Ten M16 bolts hold a compressor cabinet and two air receivers to the 5 mm deck of a skid, and each needs a thread below the deck, where no spanner reaches once the skid is on the ground. The bolts reach 18 or 19 mm below the deck's underside; measured from the bolt's axis, the nearest beam flange lies 18 mm to one side and another 50 mm away at right angles to that, and at two places a fork tube passes 20 mm under the deck. The worst pull comes in transport, when a receiver of about 255 kg, with its centre 1,125 mm above the deck and three bolts on a 300 mm radius, is jolted sideways at an assumed 0.5 g; yearly need is 2,000.

The deck alone would give an M16 bolt 5 / 2 = 2.5 turns of thread. A block of S235 flat bar, 15 mm thick, gives 15 / 2 = 7.5, about as many as an M16 nut. It is sawn to length, drilled and tapped right through, then welded under the deck and painted with the skid.

The jolt pulls one bolt with (1,250 N x 1.125 m - 2,500 N x 0.15 m) / 0.45 m = 2.3 kN. This draws the bar up against the deck, so the weld only has to keep it in place and stop it turning. The bead runs along the long side and the end that face away from the flanges, as the gaps beside these are too narrow for it.

The room sets the size. A width of 35 mm leaves 0.5 mm beside the nearest flange, and a length of 95 mm leaves 2.5 mm before the other while it spreads the pull along the thin deck. A bar 20 mm thick would fill the room above a fork tube and leave no gap, while hot-rolled flat bar may come 0.5 mm thicker and would then hold the deck off its beams. The next stock size down, 15 mm, leaves at least 4.5 mm there and needs no grinding. The bolts stand 3 or 4 mm out of the bar, so its whole thread carries, and the longer ones end 1 mm above a fork tube. The model lacks the weld bead.

The model, in CadQuery:

```python
"""Anchor bar."""

import cadquery as cq

ANCHOR_BAR = (35, 95, 15, 16)


def make_tapped_bar(w, length, t, d):
    return (
        cq.Workplane("XY")
        .rect(w, length)
        .circle(d / 2)
        .extrude(-t)
    )


result = make_tapped_bar(*ANCHOR_BAR)
```
